Share one pole of a drone's 44 V battery among its four motor arms. At most 140 A comes in from the rear and 35 A goes out to each arm, two to the left and two to the right.

The bar lies on an insulating block 30 mm wide and 76 mm long. From the block's centre, two blind M3 threads lie on its centreline, 9 mm behind and 23 mm ahead. Pillars 6 mm in diameter stand 10 mm to each side and 33 mm ahead and behind. There is 15 mm of height, of which the main lug takes 7.5.

The main lead has an M5 ring lug, 11 mm across; the arm leads have M4 lugs, 9.5 mm across. Lug screws are 6 mm long, and all must be reachable from above. Expect vibration and damp air. We build 120 aircraft with two bars each: 240 a year.

The lugs set this bar's size more than the current does. Four 9.5 mm rings lie flat on a 12 mm grid, 2.5 mm apart, and a width of 25 mm carries them whole. The main lug sits alone at the rear, 20 mm behind the centre. At 54 mm long, the bar ends 3 mm short of the pillars.

I choose C360 brass for its clean threads. The 6 mm thickness gives a lug screw 5 mm of thread, so no nuts are needed under a live bar.

At the narrowest section, through two M4 holes, 102 mm² remains: 1.4 A/mm² even if all 140 A passed there. The loss is under half a watt. Copper would conduct better but gain nothing here.

It is sawn from flat bar, then drilled and tapped in a jig. The lugs are tinned, which keeps a good contact in damp air.

The part in CadQuery (millimetres):

```python
"""Bus bar."""

import cadquery as cq

BAR = (25, 54, 6)
BAR_MAIN = -20
BAR_FIXINGS = (-9, 23)
BAR_LUGS = [(x, y) for y in (1, 13) for x in (6, -6)]
CLEAR = {3: 3.4, 4: 4.5, 5: 5.5}


bar = (
    cq.Workplane("XY")
    .box(*BAR, centered=(True, True, False))
    .faces(">Z")
    .workplane(origin=(0, 0, 0))
    .pushPoints([(0, BAR_MAIN)])
    .hole(5)
    .pushPoints(BAR_LUGS)
    .hole(4)
    .pushPoints([(0, y) for y in BAR_FIXINGS])
    .hole(CLEAR[3])
)

result = bar
```
